- Closes one end of a climbing robot's sideways slide and carries a suction foot. One block serves either end, turned over.
- Datum: inner face, midway between the front rods; x to the glass, y up, z outward (mm).
- Rods, 8 mm with M4 threads in their ends: (0, ±9) and (81, 0). The last needs 0.4 play to align itself.
- Lead screw's bearing, 19 x 6: (54, 0). The screw must be able to slide 7 further out.
- Bumper stud M4: (21, 0).
- Face z = 25: foot cylinder, M4 at (0, 0) and (50, 0); hood ear, M4 at (-26, 0).
- Face x = 69: plates above and below, M4 at y = ±20, z = 6.5 and 18.5.
- Hood on face y = -25: M4 at x = -29 and -17, z = 12.5.
- Loads: 150 N along the screw, 6 N m about it.
- Splashed; must be light. 10 a year.

The mounting faces set a body of 105 x 50 x 25 mm, so the material decides the weight. Phenolic laminate weighs about half as much as aluminium, stands splashing and takes threads. Ten a year are milled from both faces, and the edge holes are tapped in a jig.

Rod seats and bearing seat all open on the inner face. The rods sit 7 mm deep, and their screws pull against a 3.5 mm web from counterbores in the outer face. The third seat is 8.4 mm wide, which gives that rod its play. The bearing seat is 18.94 mm for a press fit, and a 14 mm relief runs 7 mm past it, so that the screw can slide out. That leaves 12 mm of laminate under the foot cylinder's hole at (50, 0). With 11 mm of thread, like the other M4 holes, its pilot would run 12.75 deep, break into the relief by 0.75 mm and let splash water creep in behind the bearing. So this hole has 9.5 mm of thread, enough for the cylinder's screw, which reaches 9 mm in, and its pilot stops at 11.25, 0.75 mm short of the relief. The pilot's end is milled flat, because a drill's point would go 1 mm deeper and break through.

Only a tongue 18 mm wide reaches to the third rod. Two pockets, 32 x 14 and 19 deep, take out more weight. The hood's holes are repeated on both edges, so the block works either way up.

The model, in FreeCAD:

```python
"""End block. Origin on the inner face between the rods; z points outward, x toward the glass."""

import FreeCAD as App
import Part
from FreeCAD import Vector

ROD_D = 8
ROD_SEAT = 7
ROD_WEB = 3.5
ROD_SINK_D = 8.5  # counterbore for the rod screws
BEARING_SEAT = 18.94
BEARING_W = 6
RELIEF_D = 14
END_RELIEF = 7  # with its jam nuts run back, the traverse screw slides so far, and its belt comes off past the other end
LEAD_IN = 0.5
CROSS_Y, CROSS_GAP, FEED_Y = -129, 18, -75  # the two bright rods; the screw behind them
GUIDE_Y, TONGUE_W, TONGUE_ROOT = -48, 18, 5.5  # a third rod keeps the mast's pitching moment off the screw
GUIDE_FLOAT = 0.4  # play of the third rod in its seats: it finds its place from the carriage before its screws are tightened
BLOCK_T = 25
BLOCK_H = 50
BLOCK_FRONT = -165
BLOCK_REAR = -60
BLOCK_POCKET, BLOCK_POCKET_Y, BLOCK_POCKET_Z, BLOCK_POCKET_DEEP = (32, 14), -103, 13, 19  # lightening
HANGER_Y, EAR_Y, BLOCK_TAP = (-158, -146), -155, 11  # screws of the bulkhead and the cheeks
PLATE_SCREW_Z = 20
PLATE_SCREW_GAP = 12
MAST_Y = -108
CYLINDER_FIX = (-129, -79)
RELIEF_TAP = 9.5  # thread of the cylinder's hole over the bearing's relief: the screw reaches 9 in, and the flat-ended pilot stays blind
PITCH = {2: 0.4, 3: 0.5, 4: 0.7, 5: 0.8, 6: 1, 8: 1.25}
CLEAR = {2: 2.4, 3: 3.4, 4: 4.5, 5: 5.5, 6: 6.6, 8: 8.4}
X, Y, Z = Vector(1, 0, 0), Vector(0, 1, 0), Vector(0, 0, 1)
SIDES = (1, -1)
END_RODS = [(0, CROSS_GAP / 2), (0, -CROSS_GAP / 2), (GUIDE_Y - CROSS_Y, 0)]
PLATE_SCREW_X = [BLOCK_T / 2 + s * PLATE_SCREW_GAP / 2 for s in SIDES]  # from an end block's inner face


def bore(origin, z_dir, d, depth, lead_in=0):
    """A hole down from origin, against z_dir, with its lead-in."""
    tools = [Part.makeCylinder(d / 2, depth, origin, z_dir * -1)]
    if lead_in:
        tools.append(Part.makeCone(d / 2 + lead_in, d / 2, lead_in, origin, z_dir * -1))
    return tools


def pilot_depth(size, depth):
    return depth + 2.5 * PITCH[size]


def tapped(origin, z_dir, size, depth):
    """A blind tapped hole and the pilot hole under it."""
    return bore(origin, z_dir, size, depth) + bore(origin, z_dir, size - PITCH[size], pilot_depth(size, depth))


def upright_edges(shape):
    return [e for e in shape.Edges if e.BoundBox.ZLength > 1]


front, rear = BLOCK_FRONT - CROSS_Y, BLOCK_REAR - CROSS_Y
half = [(front, BLOCK_H / 2, 1.5), (rear, BLOCK_H / 2, 1.5), (rear, TONGUE_W / 2, TONGUE_ROOT), (GUIDE_Y - CROSS_Y + TONGUE_W / 2, TONGUE_W / 2, 6)]
corners = [Vector(x, -y, 0) for x, y, r in half] + [Vector(x, y, 0) for x, y, r in half[::-1]]
block = Part.Face(Part.makePolygon(corners + corners[:1])).extrude(Z * BLOCK_T)
for x, y, r in half:
    edges = [
        e for e in upright_edges(block)
        if abs(e.CenterOfMass.x - x) < 0.01 and abs(abs(e.CenterOfMass.y) - y) < 0.01
    ]
    block = block.makeFillet(r, edges)

holes = []
for spot, d in zip(END_RODS, (ROD_D, ROD_D, ROD_D + GUIDE_FLOAT)):
    holes += bore(Vector(*spot, 0), Z * -1, d, ROD_SEAT, LEAD_IN)
    holes += bore(Vector(*spot, 0), Z * -1, CLEAR[4], BLOCK_T)
feed = Vector(FEED_Y - CROSS_Y, 0, 0)
holes += bore(feed, Z * -1, BEARING_SEAT, BEARING_W, LEAD_IN)
holes += bore(feed, Z * -1, RELIEF_D, BEARING_W + END_RELIEF)
holes += tapped(Vector(MAST_Y - CROSS_Y, 0, 0), Z * -1, 4, BLOCK_TAP)  # bumper
for spot in END_RODS:
    holes += bore(Vector(*spot, BLOCK_T), Z, ROD_SINK_D, BLOCK_T - ROD_SEAT - ROD_WEB)
for y, depth in zip((*CYLINDER_FIX, EAR_Y), (BLOCK_TAP, RELIEF_TAP, BLOCK_TAP)):
    holes += tapped(Vector(y - CROSS_Y, 0, BLOCK_T), Z, 4, depth)
for s in SIDES:
    length, width = BLOCK_POCKET
    corner = Vector(BLOCK_POCKET_Y - CROSS_Y - length / 2, s * BLOCK_POCKET_Z - width / 2, BLOCK_T - BLOCK_POCKET_DEEP)
    pocket = Part.makeBox(length, width, BLOCK_POCKET_DEEP, corner)
    holes.append(pocket.makeFillet(5.5, upright_edges(pocket)))
for s in SIDES:  # long plate above, the head's cylinder below
    for z in PLATE_SCREW_X:
        holes += tapped(Vector(rear, s * PLATE_SCREW_Z, z), X, 4, BLOCK_TAP)
for y in HANGER_Y:  # bulkhead, on either edge
    for s in SIDES:
        holes += tapped(Vector(y - CROSS_Y, s * BLOCK_H / 2, BLOCK_T / 2), Y * s, 4, BLOCK_TAP)

result = block.cut(holes).removeSplitter()
Part.show(result)
```
